- Holds a thin mast upright on a quadcopter's top plate. The mast carries a compass, so its heading must not shift and this part must not be magnetic.
- Datum: the plate's top face, z = 0, on the mast's axis.
- Rod: 4 mm across, lower end at z = 3.5, cross hole of 1.5 mm at z = 7.5, running along y.
- Two M2.5 x 8 frame screws at (-6, 7) and (-6, -7), heads 4.5 mm across. They pass a 2 mm plate and need 4 mm in the inserts below.
- Side load: 0.5 N at 90 mm height, any direction.
- 1,000 a year; dry, in the open.

A flange with a socket is a lathe part, so I turn it from 6061, which doesn't disturb a compass, and drill the holes in a jig.

The flange is 2 mm thick, which leaves the screws exactly 4 mm in their inserts. It is 25 mm across because the screws stand on one side only. The load's moment is 0.5 x 90 = 45 N mm. Tipping over the near edge, 6.5 mm from the screws, it pulls 7 N on the pair.

The socket is 6 mm outside with a 4.1 mm bore, 8 mm deep, so the rod can be bonded. A 1.5 mm spring pin through the socket's middle stops it turning. A 1 mm radius eases the corner between socket and flange.

There are four screw holes, at (±6, ±7), so the foot fits either way round.

The part in build123d (millimetres):

```python
"""Mast foot."""

from build123d import *

TONGUE_HOLE = (42, 7)
FRAME_HOLE = 2.7  # for M2.5
MAST_X = 48
FOOT_D = 25
FOOT_T = 2
FOOT_H = 11.5
SOCKET_D = 6
SOCKET_BORE = 4.1
SOCKET_DEPTH = 8
SPRING_PIN = 1.5  # across the socket, so that the compass keeps its heading


def outline(points, plane=Plane.XY):
    """A closed outline through points; a third number is the radius of the arc that leads to that point."""
    with BuildSketch(plane) as sketch:
        with BuildLine():
            for a, b in zip(points, [*points[1:], points[0]]):
                if len(b) == 3:
                    RadiusArc(a[:2], b[:2], b[2])
                else:
                    Line(a[:2], b[:2])
        make_face()
    return sketch.sketch


def socket_profile(flange_d, flange_t, height):
    """Half section of a flange with a socket for the rod, from the flange's face at z = 0."""
    r, s, bore, c, floor = flange_d / 2, SOCKET_D / 2, SOCKET_BORE / 2, 0.3, height - SOCKET_DEPTH
    return [(0, 0), (r - c, 0), (r, c), (r, flange_t - c), (r - c, flange_t), (s + 1, flange_t), (s, flange_t + 1, 1), (s, height - c), (s - c, height), (bore + c, height), (bore, height - c), (bore, floor), (0, floor)]


def pin_hole(z):
    """The hole for a spring pin, along y."""
    with BuildPart() as hole:
        with Locations((0, 0, z)):
            Cylinder(SPRING_PIN / 2, SOCKET_D + 2, rotation=(90, 0, 0))
    return hole.part


def foot_holes():
    x, y = TONGUE_HOLE[0] - MAST_X, TONGUE_HOLE[1]
    return [(x, y), (x, -y), (-x, y), (-x, -y)]


with BuildPart() as foot:
    revolve(outline(socket_profile(FOOT_D, FOOT_T, FOOT_H), Plane.XZ), Axis.Z)
    with Locations(*foot_holes()):
        Hole(FRAME_HOLE / 2)
    add(pin_hole(FOOT_H - SOCKET_DEPTH / 2), mode=Mode.SUBTRACT)

result = foot.part
```
